A removable filter panel for the long side of a pool robot's basket; the owner rinses it under a tap. Datum: centre of the seat, on the basket wall's outer face; u across, v up, w outward.

- Seat: 192.6 mm wide and 170 mm high. A fixed tab 10 mm wide hangs 13 mm down from its top centre.
- Slots below: at u ±24 and ±72, each 10.6 mm wide. Above: at u ±48, 42 mm wide. At both sides: at v ±30, 10.6 mm high. All run from w 0 to 1.6. The strip of rim outside each upper slot, 4.4 mm wide and 3 mm high, springs up.
- The filter medium is polyester mesh 0.3 mm thick.
- Water flows outward; a full filter loads it with 3 kPa.
- Depth available: 10.9 mm. Below v -69 the latch of the basket's floor leaves 5.2 mm in the middle, and 3.4 mm at the bottom edge.
- It goes in and out by hand.
- 60,000 a year, two per basket.

Glue or a clamped frame would be a second operation on 60,000 panels, so PP is moulded straight over the mesh. The mesh lies on the inner face, where the outward flow presses it against the bars.

The frame is 192 x 169.4 x 3 mm with eight panes. Three upright ribs and one across stand out to 9.5 mm and taper to 3 mm at their ends, inside the room given. An upright rib carries a strip 45.5 mm wide, or 0.14 N/mm. Spanning the full height alone, it sees about 10 MPa in the middle and 13 MPa near its tapered ends, which PP bears.

That holds for the two outer ribs. The middle one stops at the notch, and no barb stands above it: with one cross rib only, half its load, 11.6 N, hangs on 3 mm plate between barbs 96 mm apart. Alone, that bends the plate at about 25 MPa. Even with the cross rib's help the top edge bows out some 5 mm, past the tab, which is 3 mm thick, and lets dirt by. So a second cross rib runs under the notch at v 68, 3.2 mm wide and as deep as the first, from one outer rib to the other, and the upright ribs keep their full depth up to it. It crosses two open panes, so it is moulded right down onto the mesh.

Over the 91 mm between the outer ribs, 11.6 N bends it by 0.7 mm at 6 MPa (PP at 1300 MPa). The outer ribs take half of that load each, which raises them to 11 MPa in the middle, and give some 2 mm at v 68. Together that is under 3 mm, even without the first cross rib's help, so the notch stays round the tab. It is more than the 1.4 mm of room left beyond the ribs, though: under a full filter those of the front panel lean on the pump's duct. That props them, and they come free when the pump stops.

Four tongues, 2.8 mm long, hook in below, then the top swings in and two barbs snap. Four shorter barbs hold the sides, so these edges can't bow out and let dirt past.

To take the panel out, two thumbs lift the strips off the upper barbs. The side barbs must let go too: with square backs, which catch 0.6 mm, the panel doesn't come out by hand. So their backs are bevelled at 45°, from w 1.8 at the root. They are 0.8 mm high with 0.5 mm of catch, and a pull at one upper corner, then at the other, frees them. To slip, a barb bends the frame's side bar in by 0.5 mm, at some 25 N; with friction that takes about 40 N at the corner. The water loads a barb with under 10 N, so it holds. Across the 0.3 mm gap the bevel stands at w 1.5, so the slot still stops the sides after 0.1 mm.

A notch at the top fits the tab with 0.3 mm at each side; the mesh runs round it. The seat has the same play, so the notch centres the panel no closer than the seat does. It needn't: the bevels bear on the edges of the side slots and centre the panel, and even 0.3 mm off centre the barbs still catch 0.2 mm.

The part in CadQuery (millimetres):

```python
"""Long panel."""

import math
import cadquery as cq

DRAFT = 0.7
BASKET_Z = (46, 222)
PANEL_HALF, PANEL_THICK, PANEL_DEEP, MESH = 96, 3, 9.5, 0.3  # deep over the ribs
PANEL_KEY = (5, 13)
TOP_RIB = 68  # height of the second cross rib, which carries the middle rib's end under the notch
CATCH_HALF, CATCH_THICK, SIDE_BARB_Z = 5, 1.5, 30  # the panels' tongues and barbs

PANEL_Z = (BASKET_Z[0] + 3, BASKET_Z[1] - 3)
PANEL_HIGH = (PANEL_Z[1] - PANEL_Z[0]) / 2 - 0.3
PANES = 4


def lean(length, draft=DRAFT):
    return abs(length) * math.tan(math.radians(draft))


def tab(half, low, top, r):
    """An upright rectangle with its lower corners rounded."""
    return (
        cq.Sketch()
        .push([(0, (low + top) / 2)])
        .rect(2 * half, top - low)
        .reset()
        .vertices("<Y")
        .fillet(r)
    )


def panel_key(top, grow=0.0):
    """The outline of the tab that hangs from a top edge."""
    half = PANEL_KEY[0] + grow
    return tab(half, top - PANEL_KEY[1] - grow, top + 1, half - 0.5)


def tongues(half):
    return [half * share for share in (-0.75, -0.25, 0.25, 0.75)]


def mesh_medium(half):
    """The filter medium of a panel, which runs round the notch for the tab."""
    top, side = PANEL_HIGH - 3, PANEL_KEY[0] + 3
    notch = tab(side, PANEL_HIGH - PANEL_KEY[1] - 3, top + 1, 6)
    return (
        cq.Workplane("XY")
        .rect(2 * (half - 3), 2 * top)
        .extrude(MESH)
        .cut(cq.Workplane("XY").placeSketch(notch).extrude(MESH))
    )


def catch(long, ramp):
    """A tongue or barb that stands out along +y from an edge at y = 0."""
    return (
        cq.Workplane("YZ")
        .polyline([(-1, 0.05), (long - ramp, 0.05), (long, 1.05), (long, CATCH_THICK), (-1, CATCH_THICK)])
        .close()
        .extrude(CATCH_HALF, both=True)
    )


def side_barb():
    """A barb like those of catch, with its back bevelled at 45 degrees, so that a pull frees it."""
    return (
        cq.Workplane("YZ")
        .polyline([(-1, 0.05), (0, 0.05), (0.8, 1), (0, 1.8), (-1, 1.8)])
        .close()
        .extrude(CATCH_HALF, both=True)
    )


def make_long_panel():
    """A frame over its filter medium, ribbed both ways against the 3 kPa of a full filter. Four tongues hook in below; barbs snap in above and at both sides."""
    half, deep = PANEL_HALF, PANEL_DEEP
    pitch = (2 * half - 10) / PANES

    openings = (
        cq.Workplane("XY")
        .rarray(pitch, PANEL_HIGH - 5, PANES, 2)
        .rect(pitch - 3.4, PANEL_HIGH - 8.4)
        .extrude(PANEL_THICK)
        .edges("|Z")
        .fillet(2)
    )
    pads = (
        cq.Workplane("XY", origin=(0, PANEL_HIGH - 9, 0))
        .rarray(pitch, 1, PANES - 1, 1)
        .circle(8)
        .extrude(PANEL_THICK)
    )
    panel = (
        cq.Workplane("XY")
        .rect(2 * half, 2 * PANEL_HIGH)
        .extrude(PANEL_THICK)
        .cut(openings)
        .union(pads)
        .union(cq.Workplane("XY").placeSketch(panel_key(PANEL_HIGH - 2, 5.5)).extrude(PANEL_THICK))
        .cut(mesh_medium(half))
    )

    full = TOP_RIB + 2  # the upright ribs keep their depth up to here
    along = (
        cq.Workplane("YZ")
        .polyline([(PANEL_HIGH - 4, PANEL_THICK - 0.1), (full, deep), (-45, deep), (4 - PANEL_HIGH, PANEL_THICK - 0.1)])
        .close()
        .extrude(half, both=True)
    )
    across = (
        cq.Workplane("XZ")
        .polyline([
            (half - 3, PANEL_THICK - 0.1),
            (half - 22, deep - 0.1),
            (22 - half, deep - 0.1),
            (3 - half, PANEL_THICK - 0.1),
        ])
        .close()
        .extrude(5, both=True)
    )
    rib_plane = cq.Workplane("XY", origin=(0, 0, PANEL_THICK - 1))
    rib_high = deep + 1 - (PANEL_THICK - 1)
    for k in range(1, PANES):
        upright = (
            rib_plane.center(pitch * (k - PANES / 2), 0)
            .rect(3.2, 2 * PANEL_HIGH)
            .extrude(rib_high, taper=DRAFT)
        )
        panel = panel.union(upright.intersect(along))
    cross = cq.Workplane("XY", origin=(0, 0, PANEL_THICK - 1)).rect(2 * half, 3.2).extrude(rib_high, taper=DRAFT)
    panel = panel.union(cross.intersect(across))

    # from the mesh up, as it crosses open panes
    top_rib = (
        cq.Workplane("XY", origin=(0, TOP_RIB, MESH))
        .rect(2 * pitch, 3.2)
        .extrude(deep - 0.1 - MESH, taper=DRAFT)
    )
    notch = (
        cq.Workplane("XY")
        .placeSketch(
            panel_key(PANEL_HIGH + 0.3, 0.3),
            panel_key(PANEL_HIGH + 0.3, 0.3 + lean(deep)).moved(cq.Location(cq.Vector(0, 0, deep))),
        )
        .loft(ruled=True)
    )
    panel = panel.union(top_rib).cut(notch)

    tongue = catch(2.8, 0.5).rotate((0, 0, 0), (0, 0, 1), 180)
    for x in tongues(half):
        panel = panel.union(tongue.translate((x, -PANEL_HIGH, 0)))
    for side in (1, -1):
        panel = panel.union(catch(1.6, 1.3).translate((side * half / 2, PANEL_HIGH, 0)))
        barb = side_barb().rotate((0, 0, 0), (0, 0, 1), -90 * side)
        for y in (SIDE_BARB_Z, -SIDE_BARB_Z):
            panel = panel.union(barb.translate((side * half, y, 0)))
    return panel


result = make_long_panel()
```
